At two roll joints of a robot arm, a link tube stands on a turning hub. This piece joins them. Datum: the joint's axis, with the hub's end at z = 52.5.
- Hub: Ø40 in a Ø46 preload ring, bore Ø18.4; four M4 threads at (±5, ±13.5); Ø6 dowels 6 mm proud at (12.5, ±7.5) and (−13, ±6.5) (two at the lighter joint).
- The joint's fixed housing has a collar round the flange, bore Ø59, up to z = 54.
- A steel plate 20 × 10 × 1.5 lies under each pair of M4 heads, on y ±13.5.
- Tube: Ø52, starts at z = 54; bore Ø44.2 with a flat at 20.6 toward −x. M3 screws at z = 60 from ±y and −x.
- The tube's foot has 9 mm notches up to z = 64. A Ø4.2 cable enters by the one on +x, turns up into the tube and is tied there.
- Worst load: 14 N m bending, 7.2 N m twist.
- Twenty a year.

Bending is the hard part: the tube tries to snap the boss off its flange, across any printed layers. Sintered PA12 is nearly as strong across its layers as along them, and still needs no tooling for twenty a year.

The boss runs up to z = 84, which puts it 20 mm past the notches that weaken the tube's foot. It is Ø44 with a flat, bonded in, and three M3 inserts take the tube's screws.

On the hub, a Ø18 pilot guides the flange on, with 0.4 mm of play in the bore. The dowels, in reamed holes, centre it and carry the twist: 7.2 / (4 × 0.0145) = 124 N each, or 3.4 MPa on 6 × 6 mm of nylon. In bending each far M4 bolt pulls about 200 N, which its steel plate spreads, in a pocket open to the top.

The cable enters under a roof, in a way 6 mm high, and turns up beside a wall at x = 12 that has a bar for its tie.

The part in FreeCAD (millimetres):

```python
"""Tube flange. Its boss reaches well past the tube's notches; the cable enters under a bridge and leaves upward."""

import math
import FreeCAD as App
import Part
from FreeCAD import Vector

PUSH = 0.2
LEAD_IN = 0.6
M4_CLEAR = 4.5
INSERT_M3 = (3, 5, 4)
LONG_COLLAR = 54
TIE_STRAP = (1, 2.5)
TIE_BAR = 1.9
TIE_WINDOW = (4.2, 3.5)
TIES = {"Cable tie": 6.2}  # inside diameter
HUB_BORE = 18.4
PILOT_LENGTH = 6
PRELOAD_RING = (40.2, 46, 1.5)  # on the front bearing's inner ring; each is ground to its measured gap plus 0.03, so that the bolts seat on the hub's end
ROLL_OUTPUT = (51, 51 + PRELOAD_RING[2])  # the front bearing's face, and the hub's end
BOLT_AT, BOLT_PLATE = (5, 13.5), (20, 10, 1.5)  # the bolts lie in two close pairs, so that a long key, put down the tube through the next joint's housing, passes that joint's output ring; each pair bears on a steel plate
DOWEL, DOWELS = (6, 12), [(12.5, 7.5), (-13, 6.5), (-13, -6.5), (12.5, -7.5)]  # in reamed holes they carry the torque without play, and fit one way only
TUBE_D, TUBE_FOOT, TUBE_BOSS_END, TUBE_BOLT_SEAT = 52, LONG_COLLAR, 84, 67.5
TUBE_SCREW_LOW = 60
TUBE_SCREW_WAYS = (90, 180, 270)
BOSS_D = 44
BOSS_FLAT = 20.5
TUBE_WAY, TUBE_CABLE_FLOOR, TUBE_TIE = 6, TUBE_FOOT + 2, (12, 79)  # tie: x of its wall, z


def turned(*profile):
    """A profile of (radius, z) revolved about z."""
    points = [Vector(r, 0, z) for r, z in profile]
    section = Part.Face(Part.makePolygon(points + points[:1]))
    return section.revolve(Vector(0, 0, 0), Vector(0, 0, 1), 360)


def rounds(d, start, end, spots=((0, 0),)):
    return [Part.makeCylinder(d / 2, end - start, Vector(x, y, start)) for x, y in spots]


def block(xs, ys, zs):
    return Part.makeBox(xs[1] - xs[0], ys[1] - ys[0], zs[1] - zs[0], Vector(xs[0], ys[0], zs[0]))


def corners(x, y):
    return [(x, y), (-x, y), (-x, -y), (x, -y)]


def radial(d, start, end, angle, z):
    """A cylinder whose axis leaves the z axis at that height."""
    way = Vector(math.cos(math.radians(angle)), math.sin(math.radians(angle)), 0)
    return Part.makeCylinder(d / 2, end - start, way * start + Vector(0, 0, z), way)


def keyed(d, flat, z):
    """A circle with one flat, which clocks two pieces and carries their torque."""
    half = math.sqrt((d / 2) ** 2 - flat ** 2)
    low, high = Vector(-flat, -half, z), Vector(-flat, half, z)
    arc = Part.Arc(low, Vector(d / 2, 0, z), high)
    return Part.Wire([arc.toShape(), Part.LineSegment(high, low).toShape()])


def spigot(d, flat, root, tip):
    lead = tip - LEAD_IN
    body = Part.Face(keyed(d, flat, root)).extrude(Vector(0, 0, lead - root))
    end = Part.makeLoft([keyed(d, flat, lead), keyed(d - 2 * LEAD_IN, flat - LEAD_IN, tip)], True, True)
    return [body, end]


def bolt_plate_pocket(y, floor, mouth, play=PUSH):
    r = (BOLT_PLATE[1] + play) / 2
    x = (BOLT_PLATE[0] + play) / 2 - r
    a, b = Vector(-x, y - r, floor), Vector(x, y - r, floor)
    c, d = Vector(x, y + r, floor), Vector(-x, y + r, floor)
    outline = Part.Wire([
        Part.LineSegment(a, b).toShape(),
        Part.Arc(b, Vector(x + r, y, floor), c).toShape(),
        Part.LineSegment(c, d).toShape(),
        Part.Arc(d, Vector(-x - r, y, floor), a).toShape(),
    ])
    return Part.Face(outline).extrude(Vector(0, 0, mouth - floor))


def tie_anchor(wall, z, tie="Cable tie"):
    """A window in the wall, with a half-round bar across it."""
    r, (depth, width) = TIES[tie] / 2, TIE_WINDOW
    half = r + TIE_STRAP[0] + 1
    window = block((wall - depth, wall + depth), (-half, half), (z - width / 2, z + width / 2))
    bar = Part.makeCylinder(r - 0.05, width + 2, Vector(wall - (r - TIE_BAR), 0, z - width / 2 - 1))
    return window.cut(bar)


BOLTS = corners(*BOLT_AT)


def boss_surface(way):
    return (BOSS_FLAT if way == 180 else BOSS_D / 2) - 0.3


def boss_insert_hole(way, z):
    """The seat of a heat-set insert, with room for the screw's tip behind it."""
    thread, length, hole = INSERT_M3
    mouth = boss_surface(way)
    return [
        radial(hole, mouth - length, TUBE_D / 2, way, z),
        radial(thread + 0.3, mouth - length - 2.7, mouth, way, z),
    ]


back, pilot, (wall, tie) = ROLL_OUTPUT[1], HUB_BORE / 2 - PUSH, TUBE_TIE
tip = back - PILOT_LENGTH
flange = turned((0, tip), (pilot - LEAD_IN, tip), (pilot, tip + LEAD_IN), (pilot, back), (TUBE_D / 2, back), (TUBE_D / 2, TUBE_FOOT), (0, TUBE_FOOT))
for piece in spigot(BOSS_D, BOSS_FLAT, TUBE_FOOT, TUBE_BOSS_END):
    flange = flange.fuse(piece)
flange = flange.removeSplitter()

cuts = rounds(DOWEL[0], back, back + DOWEL[1] / 2 + 0.5, DOWELS)
cuts += rounds(M4_CLEAR, back, TUBE_BOSS_END, BOLTS)
for side in (1, -1):
    cuts.append(bolt_plate_pocket(side * BOLT_AT[1], TUBE_BOLT_SEAT - BOLT_PLATE[2], TUBE_BOSS_END))

roof, bend = TUBE_CABLE_FLOOR + TUBE_WAY, 9
way = [(wall - bend, TUBE_CABLE_FLOOR), (TUBE_D, TUBE_CABLE_FLOOR), (TUBE_D, roof), (wall + bend, roof), (wall, roof + bend), (wall, TUBE_BOSS_END), (wall - bend, TUBE_BOSS_END)]
points = [Vector(x, -TUBE_WAY / 2, z) for x, z in way]
cuts.append(Part.Face(Part.makePolygon(points + points[:1])).extrude(Vector(0, TUBE_WAY, 0)))
cuts.append(block((wall - bend - 3, wall), (-5.5, 5.5), (tie - 4, TUBE_BOSS_END)))  # room for the tie
cuts.append(tie_anchor(wall, tie))
for angle in TUBE_SCREW_WAYS:
    cuts += boss_insert_hole(angle, TUBE_SCREW_LOW)

for tool in cuts:
    flange = flange.cut(tool)

result = flange.removeSplitter()
Part.show(result)
```
